- Keeps dirt off the head of a grease nipple. It comes off by hand, and must not get lost while the gun is on.
- Heights are from the flat, 12 mm wide, that the nipple screws into.
- Nipple: M6 thread below; hexagon 7 mm across flats from 1 to 4 mm; a 5 mm neck; a 6.5 mm head from 7.3 to 8.5 mm, tapering to a 4.4 mm tip at 11 mm.
- The nipple's taper thread must tighten without clamping anything under the hexagon.
- The cap is fitted together with the nipple and is opened every few months, outdoors, from -10 to 80 °C.
- Nobody can bend the part over after it leaves its tool.
- 200,000 a year, as cheap as possible.

One soft moulding can be cup, strap and anchor at once. LDPE bends again and again and snaps over a head without cracking. Sunlight makes the plain grade brittle, so the cap needs a UV-stabilised one.

The anchor is a 0.8 mm ring in the 1 mm gap under the hexagon, so it lies loose. Its 6.6 mm hole passes the thread but not the 7 mm hexagon. The 0.2 mm to spare hangs on the tapped hole: with a 1:16 taper, a hole 0.02 mm wider lets the nipple in 0.32 mm further, and the ring is clamped. A thinner nipple goes in further too. So gauge the hole with the thinnest nipple that its maker's limits allow: once tight, its hexagon must stand at least 0.9 mm off the flat.

The cup has a 6.5 mm bore with a 6.3 mm bead that closes under the head. Ramps 1 mm long on each side let it snap on and off, and let it strip from the mould's core. An 8.2 mm rim at the top gives a fingernail a hold.

To lift straight off the tip, the cup's top must rise to 18 mm above the ring. The strap, 0.8 × 2 mm, has about 19 mm free. It is moulded in its closed curve with two slides, so nothing needs bending over afterwards. A tail stands out from the ring.

CAD program (build123d, mm):

```python
"""Dust cap. A cup with a rim, tethered by an even strap to a ring with a tail."""

from build123d import *

NIPPLE_PITCH = 1
NIPPLE_HEX_H = 3
NIPPLE_H = 10
NIPPLE_GAUGE = 2
NIPPLE_LIFT = NIPPLE_GAUGE - NIPPLE_PITCH  # the taper is tight one turn further in, and leaves the cap's ring unloaded under the hexagon
NIPPLE_HEAD_Z = 7.5
NIPPLE_BAND = 1.2
CAP_WALL = 0.8  # thinnest wall that fills
CAP_BORE, CAP_MOUTH, CAP_BEAD_D, CAP_RAMP = 6.5, 6.6, 6.3, 1  # the bead closes under the head, with a shallow ramp each way
CAP_TOP_D, CAP_RING_D, CAP_NECK = 8.2, 9.5, 0.6
TETHER_W, TETHER_X, TETHER_BLEND = 2, 5.2, 0.5  # long enough for the cup to lift straight off
TAIL_L, TAIL_RISE, TAIL_TIP = 13.5, 15, 0.7
CAP_H = NIPPLE_LIFT + NIPPLE_H + CAP_WALL
STANDING = (Align.CENTER, Align.CENTER, Align.MIN)
HANGING = (Align.CENTER, Align.CENTER, Align.MAX)


def make_cap_hollow():
    """The ring's hole and the cup's inside."""
    r, head, top = CAP_BORE / 2, NIPPLE_LIFT + NIPPLE_HEAD_Z, CAP_H - CAP_WALL
    bead = head - NIPPLE_BAND - CAP_RAMP
    with BuildPart() as hollow:
        with BuildSketch(Plane.XZ):
            Polygon((0, 0), (CAP_MOUTH / 2, 0), (r, bead - CAP_RAMP), (CAP_BEAD_D / 2, bead), (r, bead + CAP_RAMP), (r, head),
                    (r - CAP_NECK, top), (0, top), align=None)
        revolve()
    return hollow.part


r, mouth, head = CAP_BORE / 2 + CAP_WALL, NIPPLE_LIFT + NIPPLE_HEX_H, NIPPLE_LIFT + NIPPLE_HEAD_Z
with BuildPart() as cap:
    Cylinder(CAP_RING_D / 2, CAP_WALL, align=STANDING)
    with BuildSketch(Location((-r, 0, 0), (0, TAIL_RISE, 90))) as tail:
        Trapezoid(1.5 * TETHER_W, TAIL_L - r, 85, align=(Align.CENTER, Align.MIN))
        fillet(tail.vertices().group_by(Axis.Y)[-1], TAIL_TIP)
    extrude(amount=CAP_WALL)
    with BuildSketch(Plane.XZ), Locations((0, CAP_H / 2)):  # the tether is moulded in its curve
        SlotCenterToCenter(2 * TETHER_X, CAP_H)
        SlotCenterToCenter(2 * TETHER_X, CAP_H - 2 * CAP_WALL, mode=Mode.SUBTRACT)
        split(bisect_by=Plane.YZ)
    extrude(amount=TETHER_W / 2, both=True)
    with BuildSketch(Plane.XZ):
        Polygon((0, mouth), (r, mouth), (r, head), (r - CAP_NECK, CAP_H), (0, CAP_H), align=None)
    revolve()
    with Locations((0, 0, CAP_H)):
        Cylinder(CAP_TOP_D / 2, CAP_WALL, align=HANGING)
    roots = cap.edges().filter_by(Axis.Z).filter_by_position(Axis.X, 1, CAP_RING_D / 2)
    fillet([e for e in roots if abs(e.center().Y) > TETHER_W / 4], TETHER_BLEND)
    add(make_cap_hollow(), mode=Mode.SUBTRACT)

result = cap.part
```
